A robot's elbow joint needs its hollow motor shaft. It turns at 3000 rpm and drives a strain wave gear. Stations in mm from the front end face:

- Gear's wave generator: Ø25 bore over the first 2.1, four M2 screws at radius 10.5.
- Rubber lip seal on Ø25, 2.5 to 6.5, in grease.
- Front bearing 25 x 32 x 4, 8.5 to 12.5.
- Bonded rotor, bore 33, 16.5 to 28.5.
- Rear bearing 20 x 32 x 7, 30.2 to 37.2.
- Brake washers keyed by two flats, 18.8 across, from 37.2; circlip 20 x 1.2 from 41.9; bonded encoder ring, bore 20.03, 43.1 to 44.6.
- Circuit board from 46.0.
- A Ø16 tube runs through the shaft and must not touch it.
- Torque: 0.8 N m at peak from the motor, 0.54 through the brake.
- 600 a year.

Everything is threaded on from one end or the other, so the shaft is largest in the middle and steps down both ways. A Ø35 collar locates the rotor. The front bearing meets a Ø27 shoulder and the rear one a Ø22.5 shoulder.

The 17 mm bore leaves 0.5 mm round the tube. That makes the wall thin: 0.9 mm at the brake flats. The brake's 0.54 N m gives about 1.2 MPa of shear there, so strength isn't the issue. Wear is, under the rubber lip. The shaft is C45, turned, induction hardened at the seal and ground.

Bearing journals are 0.01 over size for a light press. The rotor seat is Ø32.95, room for adhesive. The flats start 0.3 inside the rear bearing, so the first washer seats fully. The M2 threads sit in the middle of the 4 mm nose wall; at peak torque each screw passes 19 N. The shaft ends at 44.9, 1.1 short of the board.

The model, in build123d:

```python
"""Motor shaft 17. Its front end face lies at z = -18.5, and z runs toward the rear end."""

from math import cos, radians, sin
from types import SimpleNamespace as Sizes
from build123d import *

PITCH = {2: 0.4, 2.5: 0.45, 3: 0.5, 4: 0.7, 5: 0.8, 6: 1, 8: 1, 11: 1, 16: 1.5}
RUN_OUT = 3  # pitches of core hole under a blind thread
LEAD_IN = 0.4
BOND = 0.05
JOURNAL = 0.01
NECK_PITCH = 9
NECK_WALL = 3.5
BAND_WALL = 1.5
DOWEL_INSET = 3.5
NUT_LENGTH = 4.5
SEAL_WIDTH = 4
HUB_COLLAR = 3
CUP_PILOT = 1.5
FLANGE_PILOT = 2
TUBE_STOP = 0.8
CLAMP_GAP = 0.2  # between output flange and hub, so that their screws bear on the inner ring alone
THIN_BEARING = 4
PRELOAD_WASHER = 1
CAM_PILOT = 2.5
CAM_WEB = 3
CAM_SCREWS = 4
PLATE = 4.5
PLATE_LIP = 0.8
REGISTER_STEP = 0.5
FRICTION, WAVE, SHAFT_FLAT, NOSE_LEAD, CLIP_PLAY = 1.2, 0.8, 0.6, 0.6, 0.1
STAR = 1
BOARD = 1.6
BOARD_POST = 8
BRACKET_POST = 11
READER = 1
AIR_GAP = 0.4
CODE_RING = 1.5
TUBE_SINK = 2
HOLDER_WALL = 4


def joint_sizes(**given):
    """A joint size with its stations. z runs from the output to the lid, and the side port lies along +x at z = 0."""
    s = Sizes(**given)
    s.neck = s.port - 2 * BAND_WALL
    s.spigot = s.neck - 2 * NECK_WALL
    s.dowel_r = s.spigot / 2 - DOWEL_INSET
    s.pocket, s.pocket_z, s.pocket_x = s.spigot - 10, 2.5, s.gear / 2 + 3  # cable room in the port
    s.nut = s.roller[1] + 2
    s.z_flange = -s.front - NECK_PITCH
    s.z_roller = -s.front + NUT_LENGTH
    s.z_collar = s.z_roller + s.roller[2]
    s.z_hub = s.z_roller + FLANGE_PILOT + CLAMP_GAP
    s.z_tube = s.z_hub + TUBE_STOP
    s.z_cup = s.z_collar + HUB_COLLAR - CUP_PILOT
    s.z_wall = s.z_cup + s.cup
    s.z_spline = s.z_wall - s.spline
    s.z_cam = s.z_wall - CAM_PILOT - CAM_WEB
    s.z_lip = s.z_wall + SEAL_WIDTH + 1
    s.z_thin = s.z_lip + PRELOAD_WASHER
    s.z_boss = s.z_thin + THIN_BEARING - 0.5
    s.z_back = s.z_wall + s.bulkhead
    s.z_stack = s.z_back + 1 + s.coils
    s.z_rotor = s.z_stack - 1
    s.z_ledge = s.z_stack + s.stack + 6
    s.z_plate = s.z_ledge + PLATE
    s.z_brake = s.z_plate - PLATE_LIP
    s.z_ball = s.z_brake - s.ball[2]
    s.z_flats = s.z_brake - 0.3
    s.z_wave = s.z_brake + 2 * FRICTION + STAR
    s.z_board = s.z_plate + BOARD_POST
    s.z_parts = s.z_board + BOARD
    s.z_motor_code, s.z_output_code = s.z_board - READER - AIR_GAP, s.z_parts + READER + AIR_GAP  # the coded faces of the encoder rings
    s.z_clip = s.z_motor_code - CODE_RING - s.clip[1]
    s.shim = round(s.z_clip - s.z_wave - WAVE, 1)
    s.z_bracket = s.z_parts + BRACKET_POST
    s.z_land = s.z_plate + s.pillar
    s.tube_length = round(s.z_bracket - TUBE_SINK - s.z_tube)
    s.flats = s.ball[0] - 2 * SHAFT_FLAT
    s.cam_r = (s.thin[0] + s.tube + 1) / 4
    s.pin_r, s.lead_r = s.lid_r - 3, s.post_r + 2
    s.register = s.gear + REGISTER_STEP
    s.holder, s.holder_r = s.steady[1] + 2 * HOLDER_WALL, (s.steady[1] + HOLDER_WALL) / 2
    s.terminal_r = max(s.lead_r - 10, s.code / 2 + 4.5)
    return s


SIZE_17 = joint_sizes(
    size=17, front=58.5, top=54, nose=78, belly=81, tail=77, port=77, seat=45, split=35, slant=11, edge=5, blend=4, disc=52, lid_r=33,
    bore=74, lid_bore=73, radial=12, roller=(40, 65, 10), seal=(50, 58), dish=42, screw=4, flange_screws=(8, 16), cup_screw=4, cup_screws=(8, 12),
    gear=60, teeth=43.2, cup=26.5, boss=(32, 4), spline=6.5, spline_screws=(12, 27), tube=16, thin=(25, 32), ball=(20, 32, 7), clip=(19, 1.2),
    bulkhead=9.5, stack=10, coils=4.5, stator_bore=43, rotor_bore=33, plate_r=33, post_r=32, board=71, pillar=29, plug_r=23,
    hub_dowel=(3, 8), hub_dowels=(2, 17), tube_bore=14, tube_seal=(16, 26), grommet=(3.5, 12), port_wires=8, tube_wires=8, onward_amps=4,
    code=34.5, pole=1.5, steady=(20, 27), shim_d=28, brake_plug=(22.3, 90))
DOWN = (Align.CENTER, Align.CENTER, Align.MAX)
FLIP = Rot(180, 0, 0)


def polar(r, angle, z=0):
    return Vector(r * cos(radians(angle)), r * sin(radians(angle)), z)


def circle_of(count, r, z=0, half_step=False):
    return [Pos(polar(r, (k + half_step / 2) * 360 / count, z)) for k in range(count)]


def at_angles(angles, r, z=0):
    return [Rot(0, 0, angle) * Pos(r, 0, z) for angle in angles]


def outline(*corners):
    """Half section through corners (diameter, z); a third number chamfers that corner."""
    spots, points = [Vector(corner[0] / 2, corner[1]) for corner in corners], []
    for k, (corner, spot) in enumerate(zip(corners, spots)):
        beside = (spots[k - 1], spots[(k + 1) % len(spots)])
        points += [spot + (other - spot).normalized() * corner[2] for other in beside] if len(corner) > 2 else [spot]
    with BuildSketch(Plane.XZ) as half:
        with BuildLine():
            Polyline(*points, close=True)
        make_face()
    return half.sketch


def bored(places, d, depth):
    with Locations(*places):
        Cylinder(d / 2, depth, align=DOWN, mode=Mode.SUBTRACT)


def tapped(places, d, depth):
    bored(places, d, depth)
    bored(places, d - PITCH[d], depth + RUN_OUT * PITCH[d])


s = SIZE_17

z_nose, z_end, z_shoulder, z_rotor_end = s.z_wall - CAM_PILOT, s.z_motor_code + 0.3, s.z_thin + THIN_BEARING, s.z_rotor + s.stack + 2
nose, seat, journal, bore = s.thin[0] + JOURNAL, s.rotor_bore - BOND, s.ball[0] + JOURNAL, s.tube + 1
near, far = s.z_clip - CLIP_PLAY, s.z_clip + s.clip[1]
with BuildPart() as part:
    revolve(outline(
        (bore, z_nose), (nose, z_nose, NOSE_LEAD), (nose, z_shoulder), (nose + 2, z_shoulder), (nose + 2, s.z_rotor - 1),
        (s.rotor_bore + 2, s.z_rotor - 1), (s.rotor_bore + 2, s.z_rotor), (seat, s.z_rotor), (seat, z_rotor_end, LEAD_IN),
        (journal + 2.5, z_rotor_end), (journal + 2.5, s.z_ball), (journal, s.z_ball), (journal, z_end, 0.3), (bore, z_end)), Axis.Z)
    revolve(outline((s.clip[0], near), (journal, near), (journal, far), (s.clip[0], far)), Axis.Z, mode=Mode.SUBTRACT)  # DIN 471
    with Locations(*at_angles((90, 270), s.flats / 2, s.z_flats)):  # flats that drive the friction washers
        Box(2 * SHAFT_FLAT, s.flats, z_end - s.z_flats, align=(Align.MIN, Align.CENTER, Align.MIN), mode=Mode.SUBTRACT)
    tapped([place * FLIP for place in circle_of(CAM_SCREWS, s.cam_r, z_nose, True)], 2, 4)

result = part.part
```
